Inside a drone's folding arm, a sprung latch and the motor's cables share one square tube. Design the piece that keeps them apart. Datum: fold axis; x outward, z up, mm.

- Tube: 20 square inside, sawn end at x = -7. Screws, 2.9 tapping, enter from both sides at (113, -2).
- Hinge sleeve: 8 mm across at (0, 0), right across the tube.
- Latch slide: 12 wide, from x = 40 to 84, z = -9.7 to 2.3. It enters from below and moves 7 outward, 1.5 inward. Its 4 mm pins stick out sideways at (80, -2) and bear on the tube.
- Spring: 6.5 mm across, on z = -2, from x = 84 to 106; up to 14 N.
- Cables: two of 3 mm and four of 1 mm run above all this and bend over the tube's sawn end as the arm folds 90°.
- 300 a year, used in dry weather.

A guide, a spring seat and a cable tray in one 20 mm bore make a shape full of pockets. It is printed in PA12 powder, 19.6 mm square outside, with walls mostly 1.2 mm thick.

The upper part is an open channel, 17.2 mm wide with its floor at z = 5.3. That leaves 4.7 mm under the tube's roof for the 3 mm leads. The insert stands 1 mm out of the tube's sawn end, and the floor is rounded there to 4 mm, so the cables bend over nylon and not over the cut edge.

Below, the slide runs in a way 12.4 mm wide, open underneath. The spring sits in a 7.3 mm bore that ends at x = 106 and takes its push. The pin slots are 5 mm high, so 4 mm pins never load the nylon; the tube carries them. An 8.2 mm cross hole takes the hinge sleeve, and 2.3 mm pilots take the screws.

CAD program (CadQuery, mm):

```python
"""Boom insert. Guides the latch, seats its spring, and carries the cables over pivot, latch and the tube's sawn end"""

import cadquery as cq

PILOT = 2.3
SCREW_BOSS = 6
PRINT_PLAY = 0.4  # 0.2 for the print and 0.2 for a raw tube
SHOULDER = 3.98
BOOM = 22
BOOM_WALL = 1
BORE = BOOM - 2 * BOOM_WALL
CRUSH_SLEEVE = (8, 5.1, BORE - 0.2)  # between the boom's walls
LATCH_X = 80
LATCH_Z = -2
LATCH_TRAVEL = 7
SLOT_W = 4.2
LATCH_RESERVE = 1.5  # the spring can drive the slide so much further inward, to take up play or wear in the latch
SLOT_Z = LATCH_Z - (SLOT_W - SHOULDER) / 2  # the pins bear on the upper edge of the tube's slots, which are SLOT_W high; the insert's are higher and stay clear
SLIDE = (44, 12, 12)
SLIDE_NOSE = 8
SLIDE_PLAY = 0.2
SPRING_D = 6.5
SPRING_L = 22
SPRING_X = LATCH_X + SLIDE_NOSE / 2
SOCKET_TAIL, SOCKET_END, SOCKET_WALL, CHANNEL_Z, CHANNEL_R = 8, 118, 1.2, 5.3, 4
SOCKET_SIDE_SCREW = 113


def latch_slot(width):
    return (
        cq.Workplane("XZ")
        .center(LATCH_X + (LATCH_TRAVEL - LATCH_RESERVE) / 2, SLOT_Z)
        .slot2D(LATCH_TRAVEL + LATCH_RESERVE + width, width)
    )


size, wall, way = BORE - PRINT_PLAY, SOCKET_WALL, SLIDE[1] / 2 + SLIDE_PLAY
back, front = SPRING_X - SLIDE[0] - LATCH_RESERVE - PRINT_PLAY, SPRING_X + LATCH_TRAVEL + 1


def below(x0, x1, y0, y1):
    """A pocket from the underside up to the channel's floor, on both sides."""
    return (
        cq.Workplane("XY", origin=(0, 0, CHANNEL_Z - wall - BORE))
        .pushPoints([((x0 + x1) / 2, s * (y0 + y1) / 2) for s in (1, -1)])
        .box(x1 - x0, y1 - y0, BORE, centered=(True, True, False))
    )


body = (
    cq.Workplane("YZ", origin=(-SOCKET_TAIL, 0, 0))
    .rect(size, size)
    .extrude(SOCKET_TAIL + SOCKET_END)
    .edges("|X")
    .fillet(1)
    .faces(">X")
    .edges()
    .chamfer(0.6)
)

# the channel's floor is rounded where the cables bend as the arm folds
channel = (
    cq.Workplane("XZ")
    .moveTo(SOCKET_END, CHANNEL_Z)
    .lineTo(CHANNEL_R - SOCKET_TAIL, CHANNEL_Z)
    .tangentArcPoint((-SOCKET_TAIL, CHANNEL_Z - CHANNEL_R), relative=False)
    .lineTo(-SOCKET_TAIL, BORE)
    .lineTo(SOCKET_END, BORE)
    .close()
    .extrude(size / 2 - wall, both=True)
)
body = body.cut(channel)

for pocket in [
    (CRUSH_SLEEVE[0] / 2 + wall, back - wall, 0, size),
    (back, front, 0, way),
    (back, front, way + wall, size),
    (back + 14, LATCH_X - 8, 0, size),
    (front + wall, SOCKET_SIDE_SCREW - SCREW_BOSS / 2, SPRING_D / 2 + PRINT_PLAY + wall, size),
]:
    body = body.cut(below(*pocket))

ends = (
    cq.Workplane("XY", origin=(0, 0, LATCH_Z - SPRING_D / 2 - PRINT_PLAY - wall))
    .pushPoints([(0, 0), (SOCKET_END, 0)])
    .rect(2 * (SOCKET_END - front - wall), size - 4 * wall)
    .extrude(-BORE)
)
spring = (
    cq.Workplane("YZ", origin=(SPRING_X, 0, LATCH_Z))
    .circle(SPRING_D / 2 + PRINT_PLAY)
    .extrude(SPRING_L)
)
sleeve = cq.Workplane("XZ").circle((CRUSH_SLEEVE[0] + PRINT_PLAY / 2) / 2).extrude(BOOM / 2, both=True)
side_screw = (
    cq.Workplane("XZ", origin=(SOCKET_SIDE_SCREW, 0, LATCH_Z))
    .circle(PILOT / 2)
    .extrude(BOOM / 2, both=True)
)

result = (
    body.cut(ends)
    .cut(spring)
    .cut(latch_slot(SLOT_W + 2 * PRINT_PLAY).extrude(BOOM, both=True))
    .cut(sleeve)
    .cut(side_screw)
)
```
